A clay cylinder is closed at both ends by the same cap, so we need two a year. One end passes clay, the other compressed air. The caps come off for filling and washing.

The tube is 101.6 mm outside and 97.4 mm inside. From its end face, the mouth is bored to 98.6 mm for 12 mm, then narrows by a 15° cone to the bore at 14.2 mm. Six 5.5 mm radial holes lie 8 mm from the end. A loose ring, 110 mm outside and 16 mm wide, surrounds the tube there and has the same holes; M5 × 12 screws come in through it.

At the clay end, a fitting with a G1/4 male thread goes in the centre from outside. Its stud is 10 mm long and seals on a washer 20.6 mm across and 2 mm thick. At the air end, a vent valve goes in the same way; its G1/4 thread is 6 mm long and takes sealant, with no washer.

The relief valve opens at 9 bar, which pushes the cap with 6.7 kN. The piston stops against the cap, which may reach at most 30 mm into the tube.

The seal has to sit beyond the screw holes, so the cap needs a spigot that reaches past 14.2 mm into the true bore. I turn it from 6061, with a spigot of 24 mm.

Its first 12 mm are 98.3 mm in diameter and the rest 97.1 mm, to match the stepped mouth. A groove 4 mm wide and 92.3 mm in diameter, 16 mm in, takes a 3 mm O-ring. The gap to the bore is 2.55 mm, which squeezes the ring by 15%.

Six radial M5 threads carry 1.1 kN each. They are blind: the drill stops about 2 mm short of the 76 mm recess inside. A through hole would let pressure escape round the seal.

The recess saves weight and leaves a 10 mm end wall, enough for the 8 mm of G1/4 thread that reaches past the washer. The 110 mm flange rests on the tube's end and matches the loose ring, with a 2 mm chamfer for the hands.

CAD program (build123d, mm):

```python
"""End cap."""

import math
from typing import NamedTuple
from build123d import *

DOWN = (Align.CENTER, Align.CENTER, Align.MAX)
PITCH = {2: 0.4, 2.5: 0.45, 3: 0.5, 4: 0.7, 5: 0.8, 6: 1, 8: 1, 10: 1.5, 12: 1, 24: 1, 9.728: 0.907, 13.157: 1.337}
G1_4 = 13.157


class Holes(NamedTuple):
    """Like holes. Each place lies on the face, its z pointing out of it."""
    at: list
    d: float
    depth: float
    tapped: bool = False
    sink: float = 0

    @property
    def drill_d(self):
        return round(self.d - PITCH[self.d], 2 if self.d < 3 else 1) if self.tapped else self.d

    @property
    def drill_depth(self):
        return self.depth + 2 * PITCH[self.d] if self.tapped else self.depth


def facing(point, way, x=None):
    """The place at a point, with its z along a way."""
    return Plane(point, x_dir=x, z_dir=way).location


def polar(d, angle):
    return d / 2 * math.cos(math.radians(angle)), d / 2 * math.sin(math.radians(angle))


def spaced(count, start=0):
    return [start + 360 * k / count for k in range(count)]


def around(d, angles, z):
    """Places on a cylinder's side, facing outward."""
    return [facing((*polar(d, a), z), (*polar(2, a), 0), (*polar(2, a + 90), 0)) for a in angles]


def cut_holes(*groups):
    for holes in groups:
        with Locations(*holes.at):
            with Locations((0, 0, 0.5)):
                Cylinder(holes.d / 2, holes.depth + 0.5, align=DOWN, mode=Mode.SUBTRACT)
                if holes.tapped:
                    Cylinder(holes.drill_d / 2, holes.drill_depth + 0.5, align=DOWN, mode=Mode.SUBTRACT)
                if holes.sink:
                    Cone(1, holes.sink / 2 + 0.5, holes.sink / 2 - 0.5, align=DOWN, mode=Mode.SUBTRACT)


def corners(profile):
    """The (radius, z) corners of a profile of (diameter, z) or (diameter, z, chamfer)."""
    points, out = [Vector(p[0] / 2, p[1]) for p in profile], []
    for k, (p, spot) in enumerate(zip(profile, points)):
        near = (points[k - 1], points[(k + 1) % len(points)])
        out += [spot + (n - spot).normalized() * p[2] for n in near] if len(p) > 2 else [spot]
    return [(v.X, v.Y) for v in out]


def half_section(profile):
    with BuildSketch() as sketch:
        Polygon(*corners(profile), align=None)
    return Plane.XZ * sketch.sketch


def turned(profile, *holes):
    """A profile revolved about z, then its holes."""
    with BuildPart() as piece:
        revolve(half_section(profile), Axis.Z)
        cut_holes(*holes)
    return piece.part


CYLINDER_D = 101.6
CYLINDER_WALL = 2.1
CYLINDER_BORE = CYLINDER_D - 2 * CYLINDER_WALL
END_CAP_D = 110
END_CAP_T = 10
END_SPIGOT = 24
END_SCREW_Z = 8
END_SCREW_ANGLES = spaced(6)
CORD, GLAND_D, GLAND_W, END_GLAND_Z = 3, CYLINDER_BORE - 5.1, 4, 16  # the rings are squeezed by 15%
MOUTH_D = GLAND_D + 2 * CORD + 0.3
MOUTH_L = 12
END_RECESS_D = 76


def gland(d, z):
    return [(d, z), (GLAND_D, z), (GLAND_D, z + GLAND_W), (d, z + GLAND_W)]


END_CAP_PROFILE = [(G1_4, -END_CAP_T), (END_CAP_D, -END_CAP_T, 2), (END_CAP_D, 0), (MOUTH_D - 0.3, 0), (MOUTH_D - 0.3, MOUTH_L), (CYLINDER_BORE - 0.3, MOUTH_L),
                   *gland(CYLINDER_BORE - 0.3, END_GLAND_Z), (CYLINDER_BORE - 0.3, END_SPIGOT, 1), (END_RECESS_D, END_SPIGOT), (END_RECESS_D, 0), (G1_4, 0)]
END_CAP_THREADS = Holes(around(MOUTH_D, END_SCREW_ANGLES, END_SCREW_Z), 5, 7.4, tapped=True)

result = turned(END_CAP_PROFILE, END_CAP_THREADS)
```
